- Closes the blind end of a flat vacuum box and backs up the bar that halts the sliding gate.
- Datum: centre of the box's opening, at its outer end. The opening is 82 wide x 24 high with square corners, between walls 4 mm thick.
- The stop bar is 17 wide, 4 thick and 17.5 long. It points into the box, centred across the width and 1.5 mm above the datum. Its tip must lie 20 mm in from the outer end.
- The gate pushes the bar outwards with up to 450 N at each closing.
- High vacuum inside, air outside; baked at 150 °C. No trapped gas, helium tight.
- 400 a year.

The bar's length and tip position put its root 2.5 mm from the outer end, so it has to stand in a recess. I make the wall 4 mm thick, like its neighbours, so all the butt welds go through equal sections. It is 304, milled from flat bar to 82 x 24 mm, because a gap in the butt would spoil the weld.

The recess is a slot 1.5 mm deep and 4.2 mm high, which sets the bar's height without a jig. It is 20.2 mm long with round ends, so 1.6 mm stays open at each end of the bar and the joint can be pumped out.

Behind the slot 2.5 mm remains. Taking only the slot's length as a strip held at both edges, the moment is 450 x 24/8 = 1350 N mm, and the stress about 64 MPa. That is comfortable for 304.

The part in OpenSCAD (millimetres):

```openscad
// End wall. The slot locates the gate stop, and its round ends vent the joint.

$fn = 96;

BODY_W = 90;
BODY_H = 32;
WALL = 4;
INNER_W = BODY_W - 2 * WALL;
INNER_H = BODY_H - 2 * WALL;
STOP_W = 17;
STOP_Z = 1.5;
STOP_SEAT = 1.5;
STOP_SLOT = [STOP_W - 1, WALL + 0.2];  // between end centres, width
eps = 0.01;

module slot(separation, width) {
    hull()
        for (x = [-separation / 2, separation / 2])
            translate([x, 0])
                circle(d = width);
}

difference() {
    translate([-INNER_W / 2, -INNER_H / 2, 0])
        cube([INNER_W, INNER_H, WALL]);

    translate([0, STOP_Z, WALL - STOP_SEAT])
        linear_extrude(height = STOP_SEAT + eps)
            slot(STOP_SLOT[0], STOP_SLOT[1]);
}
```
